Valves, tubes and fittings of a robot's vacuum gripper need a guard that people can bump into. Datum: middle of its underside; heights go up toward the robot, whose tool face lies at 109.5 mm.

- Two rails lie on its floor, at x = ±65 mm. Six suction cups screw into them from below with 13.2 mm threads, at y = -110, 0 and 110 mm, and clamp the guard.
- Four frame screws are reached from below, on an 82 mm circle at 45°; their heads are 8.5 mm.
- Three air units are held from below by M4 screws, in pairs 30 mm apart along y, centred at (0, 130), (-25, -115) and (40, 95).
- Rails, units and tubes need 150 x 390 mm, centred.
- A bought clip-on trim for 1 to 2 mm sheet covers free edges.

The whole gripper may weigh 3 kg. The carton hangs on the rails. 1,500 a year.

A folded sheet tray guards the units on all four sides and leaves the top open for hose and leads. It is laser cut, bent on a press brake and powder coated, so 1,500 a year need no press tool.

The material follows from the weight. The tray has about 0.24 m² of sheet, 1.9 mm thick: 1.2 kg in aluminium, but 3.6 kg in steel, which is more than the whole gripper may weigh. The thickness also suits the clip-on trim.

The floor is 290 x 400 mm. The skirts are 100 mm high and end 9.5 mm below the tool face. 6061-T6 cracks in tight bends, so the inside radius is 4.8 mm, two and a half times the thickness. The corners stay open, which saves welding, and the skirts' upper corners are rounded to 10 mm for people's sake. Trim on the straight upper edges alone would leave the eight upright edges at the corners as bare 1.9 mm sheet, just where people bump into them. So the trim's designer is asked for eight more strips of 80 mm, one for each upright edge, which is straight for 83 mm between bend and round. Together they add about 40 g, and no tray may be used before it has them. The strips leave the rounds above them and the ends of the bends below them bare, so the blank's whole outline is broken by 0.5 mm on both faces before it is bent.

Six 13.5 mm holes pass the cups' threads, four 12 mm holes let the frame screws through, and six 4.5 mm holes hold the air units.

CAD program (CadQuery, mm):

```python
"""Gripper tray. A floor with four folded skirts, open at the corners. z = 0 is the outside of the floor."""

import cadquery as cq

METRIC = {2: (0.4, 1.6, 2.4, 3.8, 1.5, 4), 2.5: (0.45, 2.05, 2.7, 4.5, 2, 5), 3: (0.5, 2.5, 3.4, 5.5, 2.5, 5.5), 4: (0.7, 3.3, 4.5, 7, 3, 7),
          5: (0.8, 4.2, 5.5, 8.5, 4, 8), 6: (1, 5, 6.6, 10, 5, 10), 8: (1.25, 6.8, 8.5, 13, 6, 13)}
CLEAR = {d: row[2] for d, row in METRIC.items()}
TRAY_WIDTH = 290
TRAY_LENGTH = 400
TRAY_HEIGHT = 100
TRAY_THICK = 1.9
TRAY_BEND = 4.8
TRAY_CORNER = 7.5
TRAY_ROUND = 10
TRAY_BREAK = 0.5  # on both faces of the sheet, for the edges that the trim leaves bare
STEM_CIRCLE = 82
RAIL_PITCH = 130
CUP_PITCH = 110
CUPS = 3
UNIT_SCREWS = 30
EJECTOR_AT, VALVE_AT, SWITCH_AT = (0, -130), (-25, 115), (40, -95)
CUP_PLACES = [(x, (k - (CUPS - 1) / 2) * CUP_PITCH) for x in (-RAIL_PITCH / 2, RAIL_PITCH / 2) for k in range(CUPS)]
UNIT_HOLES = [(x, y + v) for x, y in (EJECTOR_AT, VALVE_AT, SWITCH_AT) for v in (-UNIT_SCREWS / 2, UNIT_SCREWS / 2)]


def channel(plane, across, along):
    """A floor with two folded skirts, stopped short of the corners."""
    side = across / 2
    bend = TRAY_BEND + TRAY_THICK
    return (
        cq.Workplane(plane)
        .moveTo(0, 0)
        .lineTo(side - bend, 0)
        .tangentArcPoint((side, bend), relative=False)
        .lineTo(side, TRAY_HEIGHT)
        .lineTo(side - TRAY_THICK, TRAY_HEIGHT)
        .lineTo(side - TRAY_THICK, bend)
        .tangentArcPoint((side - bend, TRAY_THICK), relative=False)
        .lineTo(0, TRAY_THICK)
        .mirrorY()
        .extrude(along / 2 - TRAY_CORNER, both=True)
    )


tray = channel("XZ", TRAY_WIDTH, TRAY_LENGTH).union(channel("YZ", TRAY_LENGTH, TRAY_WIDTH))
tray = tray.edges(">Z").filter(lambda edge: edge.Length() < 2 * TRAY_THICK).fillet(TRAY_ROUND)
# From the upper edges the chamfer runs on over the rounds, down the upright edges and round the bends
tray = tray.edges(">Z").filter(lambda edge: edge.Length() > 2 * TRAY_THICK).chamfer(TRAY_BREAK)

tray = (
    tray.copyWorkplane(cq.Workplane("XY", origin=(0, 0, TRAY_THICK)))
    .pushPoints(CUP_PLACES)
    .hole(2 * 6.75)
    .polarArray(STEM_CIRCLE / 2, 45, 360, 4)  # the way to the frame screws
    .hole(2 * 6)
    .pushPoints([(x, -y) for x, y in UNIT_HOLES])
    .hole(CLEAR[4])
)

result = tray
```
